The top of a learner's racing quadcopter needs a sheet that shields the electronics and can carry an extra transmitter board. Coordinates are in mm from the aircraft's centre, x toward the tail.

- It rests on three 3.5 mm columns at (-31.5, ±10) and (33.5, 0), each with an M2 screw from above.
- A narrow stiffening strip lies on top, held by the same screws.
- The transmitter has M2 holes on a 16 mm square centred at (-2.6, 0). 
- A 14 mm wide camera sits between the front columns; its top comes within 0.3 mm of the sheet's underside.
- An antenna stalk 3.5 mm thick rises at (38, 0).
- Electronics end 2.5 mm below the sheet.
- The aircraft must be easy to find in grass, and light.
- 300 a year, used outdoors.

The aircraft must be easy to find in grass, and carbon sheet is black. The laminate to order is therefore red glass-epoxy. It is 1 mm thick, because the strip above adds the stiffness, and it is routed without tooling.

A round notch at the nose opens the sheet above most of the camera, where a gap of 0.3 mm would soon close in a knock. It leaves an ear of 2.7 mm radius round each front screw.

From there the sides taper to the single rear column, and the tail ends at x = 36.1, just ahead of the antenna stalk. The taper alone would run through the two rear transmitter holes, so each has a small boss of 2.1 mm radius, blended into the side. That keeps 1 mm of material round the 2.2 mm hole.

CAD program (FreeCAD, mm):

```python
"""Cover. Red glass-epoxy sheet under the bridge."""

import math
import FreeCAD as App
import Part
from FreeCAD import Vector

M2_CLEAR = 2.2
COVER_T = 1
NOSE_X, NOSE_Y, TAIL_X = -31.5, 10, 33.5
EAR_R = 2.7
COVER_NOTCH_X = -26.8
SPARE_X, SPARE_PITCH, SPARE_BOSS_R = -2.6, 16, 2.1  # 16 mm pattern of analogue video transmitters
COVER_EDGE = [(-26.5, 11.5, 12), (-6, 10, 60), (8, 8.1, 40), (27, 3.1, 20)]


def polar(radius, angle):
    return radius * math.cos(math.radians(angle)), radius * math.sin(math.radians(angle))


STANDOFFS = [(NOSE_X, -NOSE_Y), (NOSE_X, NOSE_Y), (TAIL_X, 0)]
SPARE_HOLES = [(SPARE_X + a * SPARE_PITCH / 2, b * SPARE_PITCH / 2) for a in (-1, 1) for b in (-1, 1)]


def notch_circle(apex_x):
    """Centre and radius of the camera notch, which touches both ears."""
    reach = apex_x - NOSE_X
    radius = (reach**2 + NOSE_Y**2 - EAR_R**2) / (2 * (reach + EAR_R))
    return Vector(apex_x - radius, 0, 0), radius


def nose_lines(apex_x, leave_angle):
    """The notch and one ear, from the centre line to where the side edge begins."""
    centre, radius = notch_circle(apex_x)
    apex = Vector(apex_x, 0, 0)
    ear = Vector(NOSE_X, NOSE_Y, 0)
    touch = ear + (centre - ear).normalize() * EAR_R
    leave = ear + Vector(*polar(EAR_R, leave_angle), 0)
    middle = centre + (apex + touch - centre * 2).normalize() * radius
    lines = [
        Part.Arc(apex, middle, touch).toShape(),
        Part.Arc(touch, ear - Vector(EAR_R, 0, 0), leave).toShape(),
    ]
    return lines, leave


def fillet_polyline(points, radii):
    """Straight lines through the points, with an arc at each inner corner."""
    edges = []
    start = points[0]
    for before, corner, after, radius in zip(points, points[1:], points[2:], radii):
        u = (before - corner).normalize()
        v = (after - corner).normalize()
        half = u.getAngle(v) / 2
        setback = radius / math.tan(half)
        arc_start, arc_end = corner + u * setback, corner + v * setback
        middle = corner + (u + v).normalize() * (radius / math.sin(half) - radius)
        edges.append(Part.LineSegment(start, arc_start).toShape())
        edges.append(Part.Arc(arc_start, middle, arc_end).toShape())
        start = arc_end
    edges.append(Part.LineSegment(start, points[-1]).toShape())
    return edges


nose, leave = nose_lines(COVER_NOTCH_X, 73)
tail_r = EAR_R - 0.1
tail_top = Vector(TAIL_X, tail_r, 0)
tail_end = Vector(TAIL_X + tail_r, 0, 0)
side = fillet_polyline([leave] + [Vector(x, y, 0) for x, y, _ in COVER_EDGE] + [tail_top], [c[2] for c in COVER_EDGE])
tail = Part.Arc(tail_top, Vector(TAIL_X, 0, 0) + Vector(*polar(tail_r, 45), 0), tail_end).toShape()
centre_line = Part.LineSegment(tail_end, Vector(COVER_NOTCH_X, 0, 0)).toShape()

# One half of the sheet, mirrored about the centre line
half = Part.Face(Part.Wire(nose + side + [tail, centre_line])).extrude(Vector(0, 0, COVER_T))
bosses = [Part.makeCylinder(SPARE_BOSS_R, COVER_T, Vector(x, y, 0)) for x, y in SPARE_HOLES[2:]]
cover = half.fuse(half.mirror(Vector(0, 0, 0), Vector(0, 1, 0))).removeSplitter()
cover = cover.multiFuse(bosses).removeSplitter()

# Upright edges where the bosses leave the side edges
boss_x, boss_y = SPARE_HOLES[3]
corners = []
for e in cover.Edges:
    c = e.CenterOfMass
    on_boss = abs(math.hypot(c.x - boss_x, abs(c.y) - boss_y) - SPARE_BOSS_R) < 0.01
    if abs(c.z - COVER_T / 2) < 0.01 and on_boss and abs(c.y) > SPARE_PITCH / 2 + 0.01:
        corners.append(e)
cover = cover.makeFillet(1.2, corners)

holes = [Part.makeCylinder(M2_CLEAR / 2, COVER_T + 2, Vector(x, y, -1)) for x, y in STANDOFFS + SPARE_HOLES]
cover = cover.cut(holes)

result = cover
Part.show(result)
```
